Two taper roller bearings, 25 × 47 × 15 mm, carry each knee of a walking robot, and this part stands between their inner rings and sets the preload when the axle's nut squeezes the stack; allow 20 kN. The inner rings' facing ends are 29.9 mm across and nominally 11 mm apart, on an axle of 24.98 mm with a 0.5 mm chamfer at its tip. Round the sleeve lies the shin's shoulder between the outer rings, 11 mm wide with a 41 mm bore, and the sleeve must wait near the middle of it until the axle is pushed through; the space is greased, and 400 are needed a year.

Its length is the one size that matters, because it decides the preload. The nominal 11 mm would leave nothing to face off: within their width tolerances the two bearings can hold their inner rings up to 0.6 mm further apart, and a sleeve that is too short lets the nut overload them. So it is turned 12 mm long, and the end farther from its collar is then faced to suit the pair of bearings, and its edge broken again. Stainless 303 turns well and needs no coating, which would change that length afterwards.

The tube is 29.5 mm outside, just under the inner rings' ends, so it presses on the rings and stays away from rollers and cages. With a 25.2 mm bore its section is 185 mm², and 20 kN make 108 MPa. The chamfered ends have only 139 mm², which makes 144 MPa there; 303 yields at 190 or more.

Before the axle is in, nothing else centres the sleeve. A thin collar round its middle, 2 mm wide and 40.5 mm across, keeps it within 0.25 mm of centre in the 41 mm bore. The axle's chamfer can pick it up from there.

CAD program (FreeCAD, mm):

```python
"""Knee inner sleeve."""

import FreeCAD as App
import Part
from FreeCAD import Vector

LEAD_IN = 0.5
TAPER_BORE = 25  # bore
CUP_SHOULDER, CUP_U = 41, 5.5  # bore and half width of the shoulder between the cups
FACING = 1  # spare length at the upper end, faced off to suit the pair of bearings


def outline(*points):
    return Part.Face(Part.makePolygon([Vector(r, 0, z) for r, z in [*points, points[0]]]))


def spin(points):
    """Revolves a half section (radius, z) about z."""
    return outline(*points).revolve(Vector(0, 0, 0), Vector(0, 0, 1), 360)


def stepped(*steps, bore=0):
    """Half section of a shaft from (diameter, z from, z to) in rising z, both ends chamfered."""
    points = [(d / 2, z) for d, *ends in steps for z in ends]
    (r0, z0), (r1, z1) = points[0], points[-1]
    return [(bore / 2, z0), (r0 - LEAD_IN, z0), (r0, z0 + LEAD_IN), *points[1:-1], (r1, z1 - LEAD_IN), (r1 - LEAD_IN, z1), (bore / 2, z1)]


def inner_sleeve_section():
    """Between the cones: its length sets their preload, and its collar keeps it near the middle until the axle is in."""
    bore, outer, length = TAPER_BORE + 0.2, 29.5, 2 * CUP_U + FACING
    return stepped((outer, 0, CUP_U - 1), (CUP_SHOULDER - 0.5, CUP_U - 1, CUP_U + 1), (outer, CUP_U + 1, length), bore=bore)


result = spin(inner_sleeve_section())
Part.show(result)
```
